When a child holds a limb of our dancing toy, a clutch must let go before gear teeth break. You have its fixed half.

It turns with a knurled 2 mm steel shaft. Take the face of the mating gear as datum. That gear runs free on the shaft, and a spring pushes it toward you with 3.6 N, plus 1.1 N for each mm that the gear backs off. In its face are four dimples on a 4.1 mm radius, each 2.1 mm across at the mouth, 0.7 at the floor and 0.7 deep. The gear can back off by up to 1 mm.

Behind you the gearbox's wall stands 3 mm from the datum, and your part runs against it. A neighbouring pinion passes 9.3 mm from the shaft's axis. Slip should come at about 20 mN m. Greased; 200,000 a year.

The slope of the pips sets the slip torque. I make each a cone that narrows from 2 to 0.8 mm over a height of 0.6, which is 45°. With friction of 0.15 the spring's 3.6 N holds 3.6 x 1.35 = 4.9 N at 4.1 mm radius: 20 mN m. There the gear starts to climb. At the top of the pips, 0.6 mm up, the spring presses with 4.3 N, so the clutch lets go only at 4.3 x 1.35 x 4.1 = 24 mN m, a fifth over the aim. A spring that starts at 3 N would bring this to 20. Friction varies, so this needs a test.

The pips are 0.1 mm lower than the dimples are deep, so the flat faces meet. To slip, the gear backs off 0.6 mm, within its 1 mm.

The disc is 11 mm across, just enough to carry the pips, and 1.8 thick. A 5 mm hub behind it runs near the wall with 0.2 mm of play and keeps the rubbing face small. The 1.98 mm bore is pressed on the knurl over 2.3 mm, between its two lead-ins.

Moulded acetal gives four equal pips and slides well in grease.

The model, in CadQuery:

```python
"""Clutch disc. Its pips ride out of the gear's dimples against the spring when a limb is held.

z runs along the shaft toward the gear, whose face, the datum, lies at z = -9.5.
"""

import cadquery as cq

SHAFT_D = 2
PRESS = 0.02  # light, so that no hub splits: the shaft's knurl carries the torque
CASE_Y = 14
CASE_WALL = 1.5
HUB_END = CASE_Y - CASE_WALL - 0.2
CLUTCH_Y, CLUTCH_D, CLUTCH_T, CLUTCH_PIPS = (-9.5, -7), 11, 1.8, 4


def turned(points):
    """A body of revolution about z through (radius, z) corners."""
    return cq.Workplane("XZ").polyline(points).close().revolve(360, (0, 0, 0), (0, 1, 0))


def bore(d, z0, z1, chamfer_by=0.25):
    """A hole along z with a lead-in at both mouths."""
    r, c = d / 2, chamfer_by
    return turned([(0, z0), (r + c, z0), (r, z0 + c), (r, z1 - c), (r + c, z1), (0, z1)])


face = CLUTCH_Y[0]
pips = (
    cq.Workplane("XY", origin=(0, 0, face))
    .polarArray(CLUTCH_D / 2 - 1.4, 0, 360, CLUTCH_PIPS)
    .eachpoint(lambda loc: cq.Solid.makeCone(1, 0.4, 0.6).moved(loc))
)
disc = (
    turned([(0, -HUB_END), (2.5, -HUB_END), (2.5, face - CLUTCH_T), (CLUTCH_D / 2, face - CLUTCH_T), (CLUTCH_D / 2, face), (0, face)])
    .union(pips)
    .cut(bore(SHAFT_D - PRESS, -HUB_END, face))
)

result = disc
```
